- Needed: the centre piece of a universal joint in a robot's tool shaft, 600 a year.
- Datum: the point where the joint's two axes cross at a right angle, in one plane.
- Four hardened pins, 8 m6 × 16 mm, form the trunnions. Their ends must stand 21 mm from the datum, in closed needle cups that grip them from 14 mm outward.
- Each yoke's arms are 28 mm apart inside. Its throat is 24 mm from the datum.
- Peak torque is 16 N m, with the joint bent by up to 45°.
- The pins are fitted on a bench press, through the yokes' eyes. Their length varies slightly.
- It runs over the goods, with some splashes.

At 45° the cross sees 16 / cos 45° = 22.6 N m. Shared by two pins with their load 17.5 mm out, that is about 650 N on each.

Because hard pins do the running, the body can be soft. I mill it from 303 stainless as a block 26 mm square and 13 thick, which leaves 1 mm to the yoke on each side. The corners have a 5 mm radius.

Two bores cross in the middle, reamed 0.02 mm under 8 mm for the press fit. The pins sit 8 mm deep and stand 8 mm out. Their inner ends stop 5 mm from the centre and don't touch, so their scatter in length does no harm. The flat faces stop the press ram, which sets the height of each pin.

Above and below a bore 2.5 mm of metal is left. The tilting load presses the bore's edge with about 75 MPa, well below yield.

The model, in FreeCAD:

```python
"""Joint cross."""

import FreeCAD as App
import Part
from FreeCAD import Vector

X = Vector(1, 0, 0)
Y = Vector(0, 1, 0)
CROSS_W = 26
CROSS_T = 13
TRUNNION_D = 8

cross = Part.makeBox(CROSS_W, CROSS_W, CROSS_T, Vector(-CROSS_W / 2, -CROSS_W / 2, -CROSS_T / 2))
cross = cross.makeFillet(5, [e for e in cross.Edges if e.BoundBox.ZLength > CROSS_T / 2])

for out in (X, Y):
    cross = cross.cut(Part.makeCylinder((TRUNNION_D - 0.02) / 2, CROSS_W, out * (CROSS_W / 2), out * -1))

result = cross
Part.show(result)
```
